This piece joins a wheel's gear motor to the bearings of its axle, and passes through the side rail of a mobile robot. All distances run outward from the motor's face. The motor has a centring boss of 32 mm, 3 mm high, and M4 threads on a 46 mm circle. Two bearings, 17 x 30 x 7 mm, carry the axle: its shoulder meets the inner one at 21 mm, and the wheel's hub meets the outer one at 48 mm. The rail's inner face is at 26 mm; it is 8 mm thick and has a slot 35.3 mm wide. The wheel can load the axle with 240 N at 76 mm. With four per robot, 80 are needed each year.

With bearing middles at 24.5 and 44.5 mm, the wheel's 240 N puts 240 x 51.5 / 20 = 618 N on the outer bearing. At the nose's root, where the wall is 2.5 mm, this bends it with 618 x 18.5 = 11,400 N mm, or about 6 MPa. Strength is no issue, so 6061 will do, and the piece is round enough to turn from bar.

The body is 54 mm across and 26 mm long, and clamps between motor and rail. Four 4.5 mm holes run through it for the motor's screws. The nose is 35 mm, which clears the slot by 0.3 mm and leaves 2.5 mm of wall round the outer bearing.

The motor's end is bored to 32.1 mm. That centres the boss and lets the inner bearing pass to its seat. A 26 mm bore between the seats leaves a shoulder for each outer ring. Nose and outer seat are turned first, then the motor's end in soft jaws bored to suit.

CAD program (CadQuery, mm):

```python
"""Axle housing."""

import math
import cadquery as cq

CLEAR = {3: 3.4, 4: 4.5, 5: 5.5, 6: 6.6}  # ISO 273 medium
EDGE = 0.5  # lead-in on turned corners and bored seats
WHEEL_BEARING = (17, 30, 7)
PRESS = 0.02  # comes off the seat of a bought ring or pin that is pressed in
TRACK = 424
WHEEL_PLATE_T = 2
CORE_L = 40
HUB_FLANGE = 5
HUB_COLLAR = 1
WHEEL_MOTOR_X = 136
WHEEL_MOTOR_PCD = 46
WHEEL_BOSS_D = 32
HOUSING_D = 54
NOSE_D = 35
HOUSING_LIP = 26
HUB_X = TRACK / 2 - CORE_L / 2 - WHEEL_PLATE_T - HUB_FLANGE - HUB_COLLAR
AXLE_X = 157
BOX_W = 340
RAIL_T = 8


def polar(r, angle):
    return r * math.cos(math.radians(angle)), r * math.sin(math.radians(angle))


def ring_of(pcd, count, first=0):
    return [polar(pcd / 2, first + 360 * k / count) for k in range(count)]


def contour(steps, inside=False):
    """Radius and height along a turned face, with lead-ins. steps: the first height, then (diameter, height) for each step."""
    way, (z, *rest) = -1 if inside else 1, steps
    radii = [d / 2 for d, _ in rest]
    points = []
    for k, (d, end) in enumerate(rest):
        r = d / 2
        before = way * (r - radii[k - 1]) if k else 2 * EDGE
        after = way * (r - radii[k + 1]) if k + 1 < len(rest) else 2 * EDGE
        a, b = (min(EDGE, rise / 2, (end - z) / 3) for rise in (before, after))
        points += [(r - way * a, z), (r, z + a)] if a > 0 else [(r, z)]
        points += [(r, end - b), (r - way * b, end)] if b > 0 else [(r, end)]
        z = end
    return points


def half_section(outside, inside):
    """The sketch that a turned piece is revolved from."""
    rim = contour(outside)
    bore = contour(inside, True)
    return cq.Workplane("XZ").polyline(rim + bore[::-1]).close()


HOUSING_L, HOUSING_BODY = HUB_X - WHEEL_MOTOR_X, BOX_W / 2 - RAIL_T - WHEEL_MOTOR_X
INNER_SEAT, OUTER_SEAT = AXLE_X - WHEEL_MOTOR_X + WHEEL_BEARING[2], HOUSING_L - WHEEL_BEARING[2]
HOUSING_OUT = [0, (HOUSING_D, HOUSING_BODY), (NOSE_D, HOUSING_L)]
HOUSING_IN = [0, (WHEEL_BOSS_D + 0.1, INNER_SEAT - WHEEL_BEARING[2] - 1), (WHEEL_BEARING[1] - PRESS, INNER_SEAT), (HOUSING_LIP, OUTER_SEAT), (WHEEL_BEARING[1] - PRESS, HOUSING_L)]
WHEEL_MOTOR_SCREWS = ring_of(WHEEL_MOTOR_PCD, 4)  # the first, at the bottom, holds the motor to its housing; the others hold both to the rail

screw_holes = cq.Workplane("XY").pushPoints(WHEEL_MOTOR_SCREWS).circle(CLEAR[4] / 2).extrude(HOUSING_BODY)
housing = half_section(HOUSING_OUT, HOUSING_IN).revolve(360, (0, 0, 0), (0, 1, 0)).cut(screw_holes)

result = housing
```
